A brake piston tool must keep its push while the hand opens. This lever does that: it hangs on the smooth, oiled 8 mm rod and jams when the rod is pushed back with 1.6 kN, yet lets it go forward.

Its top bears against a lug behind it, 15.7 mm above the rod's axis. The lug is 15 mm wide, and a 6 mm rib runs into its middle from the front, with its underside 12.2 mm above the axis. A spring ahead of the lever, 13.2 mm across, tilts its lower end back. To release, the thumb presses 45 to 55 mm below the axis and swings it 6 degrees forward, until it meets a stop 16.5 mm below the axis. Springs resist with up to 36 N near the rod, and the thumb should need no more than 20 N.

Make 20,000 a year.

Jamming depends on the hole. At 8.3 mm, countersunk behind to a 1.5 mm land, it bites at 8.2 degrees, with its edges 2.7 mm apart along the rod. With the lug about 15.5 mm up, it holds from a friction of 2.67 / (2 x 15.5) = 0.086, which an oil film should still give.

The load bends the plate beside the hole. At 20 mm wide and 3 mm thick I estimate 1,400 MPa, against about 1,550 for hardened 42CrMo4. Bending stress falls with thickness squared, so 2.5 mm would yield.

The top is a fork. Its 8.2 mm slot straddles the rib, and its root, 11.5 mm up, stays under it, so both prongs reach the lug. Below, the plate bends back by 37 degrees into a rounded thumb end. Pressed 50 mm below the rod, it needs about 36 x 15.5 / 65 = 9 N, but only once the rod is unloaded. With 1.6 kN still on it and a friction of 0.12, the jam adds (1,600 x 15.5 - 1,600 x 2.67 / (2 x 0.12)) / 65 = 108 N, which misses the 20 N by far. So the user must squeeze the tool again to take the load off the lever, press the thumb end, and only then open the hand; the instructions must say so.

A progressive die pierces, notches, bends and parts it. The bend's inner radius is two thicknesses. Then the hole is sized and the lever hardened.

The part in CadQuery (millimetres):

```python
"""Lock lever. Its front face lies on z = 0 with the hole at the origin; the fork points to +y."""

from math import cos, radians, sin, tan
import cadquery as cq

WEB_T = 6
LEVER_T = 3
LEVER_W = 20
LEVER_TOP, LEVER_KNEE, THUMB_L, THUMB_ANGLE, THUMB_R, BEND_R = 17.5, 39, 19.5, 37, 7, 6
FORK_W = WEB_T + 2.2
FORK_ROOT = 11.5
LEVER_HOLE, LEVER_LAND = 8.3, 1.5  # countersunk behind: at the lever's tilt it holds from a friction of 0.086

thumb = cq.Vector(-cos(radians(THUMB_ANGLE)), sin(radians(THUMB_ANGLE)))
knee = cq.Vector(-LEVER_KNEE, LEVER_T / 2)
tip = knee + thumb * THUMB_L
half = cq.Vector(sin(radians(THUMB_ANGLE)), cos(radians(THUMB_ANGLE))) * (LEVER_T / 2)
miter = LEVER_T / 2 * tan(radians(THUMB_ANGLE / 2))

part = (
    cq.Workplane("YZ", origin=(-LEVER_W / 2, 0, 0))
    .polyline(
        [
            (LEVER_TOP, 0),
            (-LEVER_KNEE - miter, 0),
            (tip.x - half.x, tip.y - half.y),
            (tip.x + half.x, tip.y + half.y),
            (-LEVER_KNEE + miter, LEVER_T),
            (LEVER_TOP, LEVER_T),
        ]
    )
    .close()
    .extrude(LEVER_W)
)
part = part.edges(cq.selectors.NearestToPointSelector((0, -LEVER_KNEE, LEVER_T))).fillet(BEND_R)
part = part.edges(cq.selectors.NearestToPointSelector((0, -LEVER_KNEE, 0))).fillet(BEND_R + LEVER_T)
part = part.faces("<Y").edges("not |X").fillet(THUMB_R)
part = part.faces(">Y").edges("|Z").fillet(LEVER_T / 2)

fork = (
    cq.Workplane("XY", origin=(0, LEVER_TOP, 0))
    .rect(FORK_W, 2 * (LEVER_TOP - FORK_ROOT))
    .extrude(LEVER_T)
    .edges("|Z")
    .fillet(LEVER_T / 2)
)

result = (
    part.cut(fork)
    .copyWorkplane(cq.Workplane("XY", origin=(0, 0, LEVER_T)))
    .pushPoints([(0, 0)])
    .cskHole(LEVER_HOLE, LEVER_HOLE + 2 * (LEVER_T - LEVER_LAND), 90)
)
```
